Round the crank and rail of a pen lift goes a cover that also stops the crank and keeps the block on its rail. From the shaft's axis and the mounting plate's face: the crank (hub 13 mm across, sweep 13 mm radius) fills 0.5 to 7.5 mm out and must stop at 102 degrees, counted from level right, its flank on a rubber bumper 2 mm high, with 19 N; the roller on its tip, 10 mm across and 10 from the axis, begins 8.6 mm out; the block, 17 wide and 22.5 long, runs with its centre 41 to 31 mm below, plus 1.5 down and 1 up, on a rail 7 wide that reaches from 54 to 16 below; M3 screws sit 13 mm to each side, 31.5 and 40.5 below, a 2 mm pin 13 left and 6.5 below, an M2 spring screw 13.5 left and 24.5 below. Motor screw heads, 5.7 mm across, lie 15.5 to each side and below, and the pen slide passes 9 mm out; 1,000 a year.

The cover has to be thicker than the crank's 7.5 mm and thinner than the 8.6 at which the roller sweeps over its rim, so it is 8 mm. At that depth, with a stop face and a thread, I mill it from 6061 and anodise it black.

The outline is an oval 32 mm wide. Inside, a round chamber of 28 mm clears the crank's sweep by 1 mm. One side of it is a flat wall 8.5 mm from the shaft: hub radius 6.5 plus the 2 mm bumper, so the parked crank's flank lies on the rubber.

Below is a channel 20 mm wide for the block. Its ends stand 1.5 mm below and 1 mm above the block's stroke, so the block cannot leave the rail.

Two 7 mm notches clear the motor's screw heads. The M3 holes have only 1.3 mm of wall on each side, enough for clamping. Inner corners have a 1.75 mm radius for a small cutter.

The part in CadQuery (millimetres):

```python
"""Lift guard. The oval round crank and rail; the ends of its channel keep the block on its rail, beyond the crank's stroke. The shaft's axis is at x = 0, y = 81.5, with y up; the plate's face is z = 0."""

import math
import cadquery as cq

M3_CLEAR = 3.4
MOTOR_PITCH = 31
LIFT_AXIS = 81.5
GUARD_W, GUARD_T, GUARD_LOW = 32, 8, 40
GUARD_HOLES = [(x, z) for x in (-13, 13) for z in (41, 50)]
CHAMBER_D, CHANNEL_W, RAIL_ROOM, GUARD_NOTCH, CUTTER_R = 28, 20, 9, 7, 1.75
GUARD_PIN = 2
GUARD_PIN_AT = (-13, 75)
RAIL_L = 38
RAIL_Z = 46.5
RUNNER_L = 22.5
RUNNER_Z = 40.5
LIFT, LIFT_SPARE, PEN_FLOAT = 10, 1, 1.5  # the block's stroke, and its room above and below that
CRANK_R = LIFT
CRANK_HUB = 13
CRANK_TIP = 6
CRANK_LEAN = math.degrees(math.asin((CRANK_HUB - CRANK_TIP) / 2 / CRANK_R))
CRANK_PARK = 102
BUMPER_H = 2
SPRING_X = -13.5
SPRING_LOW = 57
PEG_D = 2
PEG_THREAD = 5.5
PEG_DRILL = 6.5


def span(x0, x1, y0, y1):
    """A rectangle given by its sides."""
    return cq.Workplane("XY").moveTo(x0, y0).rect(x1 - x0, y1 - y0, centered=False)


STOP_WALL = CRANK_HUB / 2 + BUMPER_H  # from the shaft's axis


def crank_chamber():
    """Round, but for the flat wall that carries the bumper."""
    r = CHAMBER_D / 2
    half = math.sqrt(r**2 - STOP_WALL**2)
    return (
        cq.Workplane("XY", origin=(0, LIFT_AXIS, 0))
        .transformed(rotate=(0, 0, CRANK_PARK - CRANK_LEAN))  # x runs along the parked crank's flank
        .moveTo(-half, STOP_WALL)
        .threePointArc((0, -r), (half, STOP_WALL))
        .close()
        .extrude(GUARD_T)
        .edges("|Z")
        .fillet(CUTTER_R)
    )


def guard_window():
    channel = (
        span(-CHANNEL_W / 2, CHANNEL_W / 2, RUNNER_Z - RUNNER_L / 2 - PEN_FLOAT, RUNNER_Z + RUNNER_L / 2 + LIFT + LIFT_SPARE)
        .extrude(GUARD_T)
        .edges("|Z")
        .fillet(CUTTER_R)
    )
    rail = span(-RAIL_ROOM / 2, RAIL_ROOM / 2, RUNNER_Z, LIFT_AXIS).extrude(GUARD_T)
    rail_end = (
        cq.Workplane("XY")
        .center(0, RAIL_Z - RAIL_L / 2 + 1.5)
        .rect(RAIL_ROOM + 2, 4.5)
        .extrude(GUARD_T)
        .edges("|Z")
        .fillet(CUTTER_R)
    )
    return channel.union(rail).union(rail_end).union(crank_chamber())


def guard_outline():
    notches = (
        cq.Workplane("XY")
        .center(0, LIFT_AXIS - MOTOR_PITCH / 2)
        .rarray(MOTOR_PITCH, 1, 2, 1)
        .circle(GUARD_NOTCH / 2)
        .extrude(GUARD_T)
    )
    return (
        cq.Workplane("XY")
        .center(0, (GUARD_LOW + LIFT_AXIS) / 2)
        .slot2D(LIFT_AXIS - GUARD_LOW + GUARD_W, GUARD_W, 90)
        .extrude(GUARD_T)
        .cut(notches)
    )


guard = (
    guard_outline()
    .cut(guard_window())
    .faces(">Z")
    .workplane(origin=(0, 0, GUARD_T))
    .pushPoints(GUARD_HOLES)
    .hole(M3_CLEAR)
    .pushPoints([GUARD_PIN_AT])
    .hole(GUARD_PIN)
    .pushPoints([(SPRING_X, SPRING_LOW)])
    .cboreHole(1.6, PEG_D, PEG_THREAD, PEG_DRILL)
)

result = guard
```
